This part turns with a motor's shaft and carries the brake's friction disc, which must slide along it as it is released and wears, while 1.3 N m passes between them. Measured from a 16 mm shaft shoulder, it sits on a 12.01 mm journal with a 3 x 10 mm key whose top lies 7.2 mm from the axis, and its far end, at 11 mm, locates a bearing's inner ring of 18.4 mm outside diameter without touching the seal beside it. The disc, a brittle moulding 3 mm thick whose hole will follow the part's form, goes on from the bearing's end and works from 2.5 to 5.5 mm; a plate that does not turn, with a 23.6 mm bore, surrounds the first 2.5 mm. We need 6,000 a year.

A brittle disc needs its load spread, so the hub has 18 low teeth, from 19.4 mm at the root to 22.4 mm at the tip. At their mean radius 1.3 N m is 124 N, about 7 N a tooth if all bear. The tips clear the surrounding plate by 0.6 mm.

Teeth, keyway and cones all run along the axis, so the hub is pressed from iron powder and sintered to shape. Only the bore and both ends are ground.

The bore is 11.99 mm and is shrunk on the journal, so the hub cannot creep; the key backs it up. The keyway lies under a tooth, where the wall is thickest.

Toward the bearing the teeth end in a 0.8 mm cone, which centres the disc as it goes on. An 18.2 mm neck, 2 mm long, then bears on the inner ring and stays inside its 18.4 mm. The bore's front edge has a lead-in.

The model, in build123d:

```python
"""Brake hub."""

import math
from build123d import *

LEAD_IN = 0.4  # depth of the chamfer at the bore's front edge
REAR_BEARING = (12, 18.4, 32, 10)  # 6201
SPLINES = 18
SPLINE_ROOT = 19.4
SPLINE_TIP = 22.4
SPLINE_W = (2.3, 1.3)
SPLINE_LEAD, PUNCH_LAND = 0.8, 0.2  # cones on hub and disc, which centre the disc as it goes on
HUB_L, HUB_BORE, HUB_NECK_D, HUB_NECK_L = 11, 11.99, 18.2, 2  # it is shrunk on
HUB_KEY = (3, 10)
HUB_KEYWAY = 1.4
HUB_KEY_PLAY = 0.05


def polar(r, degrees):
    return r * math.cos(math.radians(degrees)), r * math.sin(math.radians(degrees))


def half_section(*corners):
    """A half section to revolve, from corners (r, z) or (r, z, fillet radius)."""
    with BuildSketch(Plane.XZ) as section:
        Polygon(*[c[:2] for c in corners], align=None)
        for r, z, radius in [c for c in corners if len(c) > 2]:
            fillet(section.vertices().sort_by_distance((r, z, 0))[0], radius)
    return section.sketch


def spline_outline(play=0):
    root, tip = SPLINE_ROOT / 2 + play, SPLINE_TIP / 2 + play
    foot, head = (math.degrees((w / 2 + play / 2) / r) for w, r in zip(SPLINE_W, (root, tip)))
    with BuildSketch() as outline:
        Polygon(*[polar(r, 360 / SPLINES * k + a) for k in range(SPLINES) for r, a in ((root, -foot), (tip, -head), (tip, head), (root, foot))], align=None)
    return outline.sketch


def hub_bore(d=HUB_BORE):
    with BuildSketch() as bore:
        Circle(d / 2)
        Rectangle(REAR_BEARING[0] / 2 + HUB_KEYWAY, HUB_KEY[0] + HUB_KEY_PLAY, align=(Align.MIN, Align.CENTER))
    return bore.sketch


def hub_section(stock=0):
    """Half section of the hub; stock: what is ground off each end; hub_bore cuts the bore. The neck bears on the rear bearing's inner ring."""
    bore, tip, step = HUB_BORE / 2, SPLINE_TIP / 2, HUB_L - HUB_NECK_L
    return half_section((0, LEAD_IN), (bore + PUNCH_LAND, LEAD_IN), (bore + PUNCH_LAND + LEAD_IN + stock, -stock), (tip + 1, -stock), (tip + 1, step - SPLINE_LEAD), (tip - PUNCH_LAND, step - SPLINE_LEAD),
                        (SPLINE_ROOT / 2 + PUNCH_LAND, step), (HUB_NECK_D / 2, step), (HUB_NECK_D / 2, HUB_L + stock), (0, HUB_L + stock))


with BuildPart() as hub:
    extrude(spline_outline(), HUB_L)
    revolve(hub_section(), Axis.Z, mode=Mode.INTERSECT)
    extrude(hub_bore(), HUB_L, mode=Mode.SUBTRACT)

result = hub.part
```
